Where a conveyor belt turns down over its drive roller, fingers could be drawn in between belt and side panel. The gap there must not exceed 4 mm. Take the roller's axis as datum. The belt's outside runs at a radius of 27 mm, and the panel's rounded top edge is at axis height, 37.5 mm out. The side plates stand 372 mm apart. Both have two holes, 16 and 26 mm out and 30 mm below the axis: 4.1 mm in the inner plate and 4.5 mm in the outer. The inner plate can't be reached from behind once the endless belt is on, and the guard is fitted after the belt, before the outer plate goes on. Loads are a hand's push. We need 600 a year.

The guard has one section over its whole length, hollowed to follow the belt, so it is an extrusion: 6063-T6, which extrudes well, at 600 x 0.3715 = 223 m a year.

The hollow has a radius of 29 mm, so the gap is 2 mm. It follows the belt from axis height through about 68 degrees. At the top only a 2 mm lip remains between belt and panel. The 6.5 mm between lip and panel stays open, but nothing moves there. Below, the section thickens to a foot 20 mm wide, which reaches 36 mm under the axis and has room for the holes. All corners are rounded by 0.8 mm.

The guard is pushed in endways. Its inner end has two 4 mm holes, 10 mm deep, for pins that enter the plate nobody can reach. The outer end has two M4 threads, 15 mm deep, for screws through the other plate. Two fixings at each end stop it from turning into the belt. It is 371.5 mm long, which leaves 0.5 mm of play between the plates.

CAD program (build123d, mm):

```python
"""Drive nip guard, where it stands in the machine: the roller's axis runs along x at y = 315, z = 745; out is +y, up is +z, and the inner plate's face is x = 16."""

from build123d import *

PITCH = {3: 0.5, 4: 0.7, 5: 0.8, 6: 1.0, 8: 1.25, 12: 1.75}  # ISO metric coarse threads
ROLLER_D = 50
ROLLER_Y = 315
ROLLER_Z = 745
BELT_T = 2
INNER_X = 16
OUTER_X = 388
TENSION_LIP = 2
NIP_GAP, NIP_LIP, NIP_TOE, NIP_DEPTH, NIP_PLAY = 2, 2, 11, 36, 0.5  # nip guards, about the roller's axis
NIP_HOLES, NIP_HOLE_DROP, NIP_PIN, NIP_PIN_SEAT = (16, 26), 30, (4, 12), 8
NIP_R = ROLLER_D / 2 + BELT_T + NIP_GAP
HANGING = (Align.CENTER, Align.CENTER, Align.MAX)
UP = (0, 0, 1)


def at(x, y, z, way=UP):
    """A place whose z points the given way: out of a hole, toward a screw's head."""
    return Plane((x, y, z), z_dir=way).location


def holes(places, d, depth):
    with Locations(*places):
        Cylinder(d / 2, depth, align=HANGING, mode=Mode.SUBTRACT)


def blind_threads(places, d, depth):
    """Tapped to depth; the core is drilled three pitches deeper."""
    holes(places, d, depth)
    holes(places, d - PITCH[d], depth + 3 * PITCH[d])


GUARD_X = {1: (INNER_X + NIP_PLAY, OUTER_X), -1: (INNER_X + 2 * TENSION_LIP + NIP_PLAY, OUTER_X - 2 * TENSION_LIP)}  # at the drive roller, at the idler


def guard_holes(side, x, way):
    """In line with the pins and screws of a nip guard; side: 1 at the drive roller, -1 at the idler."""
    return [at(x, side * (ROLLER_Y + out), ROLLER_Z - NIP_HOLE_DROP, (way, 0, 0)) for out in NIP_HOLES]


side = 1

inner, outer = GUARD_X[side]
with BuildPart() as part:
    with BuildSketch(Plane((inner, side * ROLLER_Y, ROLLER_Z), (0, 1, 0), (1, 0, 0))) as section:
        with Locations((side * (NIP_TOE + NIP_R + NIP_LIP) / 2, -NIP_DEPTH / 2)):
            Rectangle(NIP_R + NIP_LIP - NIP_TOE, NIP_DEPTH)
        Circle(NIP_R, mode=Mode.SUBTRACT)
        fillet(section.vertices(), 0.8)
    extrude(section.sketch, outer - inner)
    holes(guard_holes(side, inner, -1), NIP_PIN[0], NIP_PIN_SEAT + 2)
    blind_threads(guard_holes(side, outer, 1), 4, 15)

result = part.part
```
